This shaft carries a mower's cutter below the deck and its belt pulley above. Heights are in mm upward from the cutter hub's lower face.

- Hub: 0 to 15
- Bearings 6204, 20 mm bore: 15 to 29 and 59 to 73, with a spacer between
- Washer: 73 to 75
- Pulley: 75 to 93

Hub and pulley have 20 mm bores and take low keys, 6 × 4 × 14 mm. One M10 bolt, about 27 kN, clamps the whole stack from above. The cutting plane is at −8, and nothing may hang below it.

It runs at 3,600 rpm with 12 N m. If a blade is lost, the other pulls 4.2 kN at height 0. The shaft must survive that until the engine is stopped.

Wet grass all round. 800 a year.

The lost blade sets the strength. Its 4.2 kN act 22 mm below the middle of the lower bearing: 92 N m, or 118 MPa in a 20 mm shaft, with 86 MPa more from the clamping. C45 takes both untreated.

I turn the shaft with a head 28 mm across and 6 mm thick. The hub rests on it, so no bolt is needed below, and the head ends 2 mm above the cutting plane. The clamping force shears the head's root with 27,000 / (π × 20 × 6) = 72 MPa. It also bends the head, and that sets the thickness: the hub presses on average 2.3 mm outside the shaft, which in a head 3 mm thick would give 27,000 × 2.3 / (π × 20 × 3² / 6) = 660 MPa, where untreated C45 yields at about 305 MPa. At 6 mm the bending is 165 MPa.

The shaft is 92 mm long, 1 mm short of the pulley's top, so the bolt clamps the stack and not the shaft's end. Its diameter of 19.98 mm lets the bearings slide on.

Two keyways, 2.5 mm deep, are milled in line. At 12 N m a key presses on its hub with 1,200 N over 8 × 1.5 mm, or 100 MPa. Friction in the clamped stack helps when a rotor jams.

CAD program (CadQuery, mm):

```python
"""Spindle. The hub lies on its head, so no bolt hangs under the cutter."""

import cadquery as cq

SHAFT_D = 19.98
END_THREAD = 21
END_DRILL = 27
END_CHAMFER = 11
CUTTER_BELT_Z = 261
PULLEY_B_W = 22
SPINDLE_BOSS = (40, 4)
KEY = 6
KEY_L = 14
KEY_DEPTH = 2.5
HUB_Z, SPINDLE_HEAD_D, SPINDLE_HEAD_T = 183, 28, 6  # the clamping force would bend a head 3 thick
SPINDLE_TOP = CUTTER_BELT_Z + PULLEY_B_W / 2 + SPINDLE_BOSS[1]
SPINDLE_L = SPINDLE_TOP - HUB_Z - 1
SPINDLE_KEYS = (7.5, SPINDLE_L - 9)


def headed_shaft(length, head, head_t):
    """20 mm shaft that stands on its head at z = 0, and is tapped M10 at the top. head: that one's section."""
    shaft = (
        cq.Workplane("XY")
        .circle(SHAFT_D / 2)
        .extrude(length)
        .faces(">Z")
        .edges()
        .chamfer(0.8)
        .faces(">Z")
        .workplane(origin=(0, 0, length))
        .cskHole(10, END_CHAMFER, 90, depth=END_THREAD)
        .faces(">Z")
        .workplane(origin=(0, 0, length))
        .hole(8.5, END_DRILL - 1.5)
    )
    return shaft.union(cq.Workplane("XY").placeSketch(head).extrude(-head_t))


head = cq.Sketch().circle(SPINDLE_HEAD_D / 2)
keyways = (
    cq.Workplane("YZ")
    .workplane(offset=SHAFT_D / 2)
    .pushPoints([(0, z) for z in SPINDLE_KEYS])
    .slot2D(KEY_L, KEY, 90)
    .extrude(-KEY_DEPTH)
)
spindle = headed_shaft(SPINDLE_L, head, SPINDLE_HEAD_T).cut(keyways)

result = spindle
```
